This hollow shaft takes torque from an overload clutch to a brake's claw: 7.6 N m in work, 10 at most. It turns on a fixed 10 mm pin. Distances run rearward from the clutch housing's web.

- Web hub: 16 mm across, standing out 8 mm into the shaft.
- Ball ring: bore 25.2 mm with flats 22.35 apart, centred at 4.1.
- Disc springs to be centred: bore 25.4 mm, from 8.2 to 14.
- Gear that turns a little on the shaft: bore 22 mm, from 18.5 to 28. It loads the shaft sideways with 490 N.
- Bush: 10 x 12 x 12 mm, centred at 22.5.
- The pin ends at 29.2. A 15 x 1 mm washer and a screw head, reaching to 33, keep the shaft on it; both go in from the rear.
- Claw: a hexagon plug, 15.1 across flats, reaching in to 34 and ending in a flange at 47.5.

Torque enters through two flats and leaves through a hexagon, both with pressed edges, so the shaft is 42CrMo4. It is turned from both ends.

Outside there are two diameters. The front is 25 mm, which centres the springs, with flats 22.2 mm apart for the ball ring. The rear is 21.94 mm, on which the gear can turn; the step stops the gear from moving forward.

Inside, the front opens to 16.3 mm round the hub. Then comes the bush's 12 mm seat, placed under the gear so that the side load goes straight into the pin.

Behind the seat an 18 mm chamber, 4.5 mm long, houses the washer and screw head. It is also where the broach for the hexagon runs out. The hexagon is 15.2 mm across its flats, so the 15 mm washer passes through it.

The wall round the chamber is 2 mm, and 10 N m puts only 9 MPa of shear in it.

CAD program (CadQuery, mm):

```python
"""Clutch shaft.

z = 0 is its rear end, 43.5 mm behind the web, and Z runs forward, toward the web.
Names that end in _AT are places in the whole machine, also counted forward; the web is at 85.5 there.
"""

import math
import cadquery as cq

RING_AT = 76.5
WEB_AT = 85.5
RING_HUB_D = 16
WEB = WEB_AT - RING_AT
CLUTCH_BUSH = (10, 12, 12)
CLUTCH_PIN_AT = 56.3
SHAFT_AT, SHAFT_NOSE_D, SHAFT_D, SHAFT_FLATS, SHAFT_HEX, DRIVE_GEAR_AT, DRIVE_GEAR_W = 42, 22, 25, 22.2, 15.2, 57.5, 9.5
SHAFT_L, SHAFT_STEP, SHAFT_FLOOR = WEB_AT - 0.1 - SHAFT_AT, DRIVE_GEAR_AT + DRIVE_GEAR_W + 0.1 - SHAFT_AT, CLUTCH_PIN_AT + 0.1 - SHAFT_AT
SHAFT_CHAMBER = (18, SHAFT_FLOOR - 4.5, 4.5)
CLUTCH_SHAFT = [(SHAFT_HEX / 2, 0), (SHAFT_NOSE_D / 2 - 0.03, 0, 0.5), (SHAFT_NOSE_D / 2 - 0.03, SHAFT_STEP), (SHAFT_D / 2, SHAFT_STEP, 0.3), (SHAFT_D / 2, SHAFT_L, 0.3), (RING_HUB_D / 2 + 0.15, SHAFT_L, 0.4),
                (RING_HUB_D / 2 + 0.15, SHAFT_L - WEB + 0.7), (CLUTCH_BUSH[1] / 2, SHAFT_L - WEB + 0.7, 0.4), (CLUTCH_BUSH[1] / 2, SHAFT_FLOOR), (SHAFT_HEX / 2, SHAFT_FLOOR)]


def chamfered(profile):
    """(r, z) points of a profile whose corners may carry a chamfer as a third value."""
    points = []
    for k, (r, z, *size) in enumerate(profile):
        for other in (profile[k - 1], profile[(k + 1) % len(profile)]) if size else ():
            share = size[0] / math.dist((r, z), other[:2])
            points.append((r + (other[0] - r) * share, z + (other[1] - z) * share))
        points += [] if size else [(r, z)]
    return points


chamber_d, chamber_z, chamber_w = SHAFT_CHAMBER
chamber = cq.Workplane("XY", origin=(0, 0, chamber_z)).circle(chamber_d / 2).extrude(chamber_w)
hexagon = (
    cq.Workplane("XY")
    .polygon(6, SHAFT_HEX + 0.02, circumscribed=True)
    .extrude(chamber_z)
    .rotate((0, 0, 0), (0, 0, 1), 30)
)

shaft = (
    cq.Workplane("XZ")
    .polyline(chamfered(CLUTCH_SHAFT))
    .close()
    .revolve(360, (0, 0), (0, 1))  # the bore is the seat of a 10 x 12 wrapped bush
    .cut(chamber)
    .cut(hexagon)
    .intersect(cq.Workplane("XY").box(2 * SHAFT_D, SHAFT_FLATS, 3 * SHAFT_L))
)

result = shaft
```
